- One of two parallel rods that hold a walking robot level under an overhead rail. The pivots at its ends are 420 mm apart.
- Both ends sit in printed rod ends. Each socket starts 10 mm from its pivot, is 22 mm deep and can be bored up to 10 mm.
- A 3 mm steel pin crosses each socket 24 mm from the pivot.
- Load: up to 225 N, push or pull, when a hip drive stalls. Cables are tied along one of the two.
- Its mass hangs on the robot, so keep it light.
- Both rods must have the same length between pins. Four a year.

Pushing is the worse case, since a long thin rod buckles before it is overstressed. An aluminium tube, 8 mm outside with a 1 mm wall, buckles at about π² × 69,000 × 137 / 420² = 530 N, which is 2.4 times the load. It weighs about 24 g.

It is cut 400 mm long, so it fills both sockets to the bottom. The pins cross it 14 mm from each end, through 3.1 mm holes. There the section drops to about 16 mm², and 225 N makes 14 MPa.

The distance between the holes, 372 mm, sets the robot's attitude, and the sawn length doesn't. So the tube is simply sawn, up to 1 mm short but never over 400 mm, and both rods are drilled in the same jig. Neither end may reach more than 14 mm beyond the middle of its hole, or it meets the bottom of the socket before the pin's holes line up. Glue in the sockets takes up the pins' 0.1 mm of play.

CAD program (CadQuery, mm):

```python
"""Guide rod."""

import cadquery as cq

PIN_RUN = 3.1
GUIDE_L = 420
ROD_D = 8
ROD_WALL = 1
ROD_START = 10
ROD_PIN_X = 24
ROD_L = GUIDE_L - 2 * ROD_START

pin_holes = (
    cq.Workplane("XY")
    .pushPoints([(ROD_PIN_X, 0), (GUIDE_L - ROD_PIN_X, 0)])
    .circle(PIN_RUN / 2)
    .extrude(ROD_D, both=True)
)

rod = (
    cq.Workplane("YZ")
    .workplane(offset=ROD_START)
    .circle(ROD_D / 2)
    .circle(ROD_D / 2 - ROD_WALL)
    .extrude(ROD_L)
    .cut(pin_holes)
)

result = rod
```
